In a small relief valve, a 2 mm ball is held on its seat by a coil spring of 7.1 mm outside and 4.5 mm inside diameter, and this part passes the spring's 85 N to the ball. Measured from the spring's lower end, the ball's top is 8.2 mm below, in a 2.6 mm pocket whose seat rises to 3.9 mm below; a hollow screw with a 3 mm hexagon through it is 14.5 mm above. All this sits in a 7.4 mm bore. The ball must lift 1.5 mm and no more, and oil has to escape through the screw even then. The chamber is greased, and 1,500 valves are built a year.

One turned piece of 42CrMo4 does three jobs here. A flange of 6.4 mm carries the spring and leaves 0.5 mm all round for oil. Below it a 2.2 mm nose reaches into the pocket, and a 1.6 mm conical dimple in its tip keeps it centred on the ball.

Above the flange a 4.2 mm stem runs up inside the spring. It is 13 mm long, 1.5 mm short of the screw, so it stops the lift by itself and saves the spring from being crushed.

At that point the stem's end covers the screw's opening, so the oil needs a way through. A 1.6 mm cross hole in the flange meets a 2.2 mm hole up the stem, which opens into the screw's hexagon. The piece is tumbled to take off burrs that could lodge under the ball.

The part in CadQuery (millimetres):

```python
"""Ball guide."""

from math import radians, sqrt, tan
import cadquery as cq

DIP = tan(radians(31)) / 2  # depth of a 118 degree cone for each mm across
VALVE_DEPTH = 37.5
LOCK_AT = 1
LOCK_L = 4.8
SET_L = 6.8
LIFT = 1.5
SPRING_L = 14.5
BALL_D, ORIFICE_D, POCKET_D, POCKET_Z = 2, 1.1, 2.6, 0.8  # the pocket's conical floor leads the ball back onto the orifice
GUIDE_D, GUIDE_T, STEM_D, NOSE_D, DIMPLE_D = 6.4, 3.2, 4.2, 2.2, 1.6  # the dimple keeps the nose on the ball
VENT_D, CROSS_D = 2.2, 1.6  # oil escapes through the guide, even at full lift
SPRING_AT = LOCK_AT + LOCK_L + SET_L
GUIDE_AT = SPRING_AT + SPRING_L
ORIFICE_Z = POCKET_Z - DIP * (POCKET_D - ORIFICE_D)
BALL_AT = VALVE_DEPTH - ORIFICE_Z - sqrt(BALL_D**2 - ORIFICE_D**2) / 2
NOSE_L = BALL_AT - BALL_D / 2 * sqrt(1 + 4 * DIP**2) + DIP * DIMPLE_D - GUIDE_AT - GUIDE_T


def half(*corners):
    """Half section about Z, from (diameter, z) corners."""
    return cq.Workplane("XZ").polyline([(d / 2, z) for d, z in corners]).close()


tip, top = -GUIDE_T - NOSE_L, SPRING_L - LIFT
cross = cq.Workplane("YZ", origin=(0, 0, -GUIDE_T / 2)).circle(CROSS_D / 2).extrude(GUIDE_D, both=True)
guide = (
    half((0, tip + DIP * DIMPLE_D), (DIMPLE_D, tip), (NOSE_D, tip), (NOSE_D, -GUIDE_T), (GUIDE_D, -GUIDE_T), (GUIDE_D, 0), (STEM_D, 0), (STEM_D, top), (0, top))
    .revolve(360, (0, 0, 0), (0, 1, 0))
    .faces(">Z")
    .workplane(origin=(0, 0, top))
    .hole(VENT_D, top + GUIDE_T / 2)
    .cut(cross)
)

result = guide
```
